The lever of a hand clamp needs a stem between its steel fork and its grip. Distances run back along the lever's axis from its front pivot.

The fork's nose is 2.5 mm steel strip, 13 mm high. Its outer face is at 63.5 mm, flat for 3 mm across the middle and curving forward on each side at 6.5 mm radius. The stem is MIG welded to it all round. A 3 mm hole through the nose, on the axis, must drain the stem after blackening.

The grip is a soft closed sleeve. Its mouth is at 95 mm, with a 13.7 mm bore that narrows by 0.5 degrees a side, and the bore ends at 143 mm with a 4 mm corner radius. The sleeve is pushed on by hand from behind.

A hand presses with up to 178 N, at worst at 145 mm. Keep it light: the whole clamp is limited to 400 g.

Tube saves weight where bending is modest, and it is a stock size, sawn to length. I take 14 × 2 mm in S355, which welds to the fork without trouble and stretches the sleeve's mouth by 0.3 mm. With the hand at 145 mm, the stress at the nose is 178 × 81.5 / 199 = 73 MPa.

The front end starts at 61 mm and is coped 2.5 mm deep to the nose's curve, so the tube sits against the strip and the drain hole opens into its bore. The tube stands 0.5 mm proud of the 13 mm strip above and below, which leaves no ledge there for a fillet. I bevel those two places at 45 degrees, 1.5 mm deep at the nose's face, to give the weld a groove.

The rear end stops at 139 mm, where the sleeve's corner radius begins. A 0.8 mm chamfer leads it into the narrowing bore. On a smooth tube only the sleeve's stretch would keep it from being pulled off to the rear, so I knurl the last 18 mm, from 121 to 139 mm. The knurl is twelve rings, which lie across the pull: V-grooves 0.35 mm deep at 1.5 mm pitch, turned in ahead of the chamfer. The crests stay at 14 mm, so the sleeve still goes on by hand. The roots are 13.3 mm across and the sleeve's free bore there is smaller, so it presses into the grooves. With the hand at 145 mm, the stress at the first ring is 178 × 24 / 157 = 27 MPa, well below that at the nose.

The model, in build123d:

```python
"""Shank."""

from build123d import *

STRIP, BEND_R = 2.5, 4
FORK_L = 63.5
NOSE_FLAT = 3
SHANK_D = 14
SHANK_WALL, SHANK_END, SHANK_LEAD, COPE_DEPTH = 2, 139, 0.8, 2.5
WELD_BEVEL = 1.5  # above and below, where the shank stands proud of the fork
KNURL_L, KNURL_PITCH, KNURL_RINGS, KNURL_DEPTH = 18, 1.5, 12, 0.35  # on the end of the shank, to keep the grip on
NOSE_R = BEND_R + STRIP
SHANK_FROM = FORK_L - COPE_DEPTH

with BuildPart() as shank:
    with BuildSketch(Plane.YZ.offset(SHANK_FROM)):
        Circle(SHANK_D / 2)
        Circle(SHANK_D / 2 - SHANK_WALL, mode=Mode.SUBTRACT)
    extrude(amount=SHANK_END - SHANK_FROM)
    chamfer(shank.faces().sort_by(Axis.X)[-1].outer_wire().edges(), SHANK_LEAD)
    rings = [(SHANK_END - KNURL_L + n * KNURL_PITCH, SHANK_D / 2 + KNURL_DEPTH) for n in range(KNURL_RINGS)]
    with BuildSketch(), Locations(*rings):  # V-grooves of the knurl
        RegularPolygon(2 * KNURL_DEPTH, 4)
    revolve(axis=Axis.X, mode=Mode.SUBTRACT)
    with BuildSketch(), Locations((FORK_L - NOSE_R, 0)):  # coped to the fork's nose
        SlotCenterToCenter(NOSE_FLAT, 2 * NOSE_R, rotation=90)
    extrude(amount=SHANK_D, both=True, mode=Mode.SUBTRACT)
    with BuildSketch(Plane.XZ), Locations((SHANK_FROM, 0)), GridLocations(0, SHANK_D, 1, 2):  # bevels for the weld
        RegularPolygon(COPE_DEPTH + WELD_BEVEL, 4)
    extrude(amount=SHANK_D, both=True, mode=Mode.SUBTRACT)

result = shank.part
```
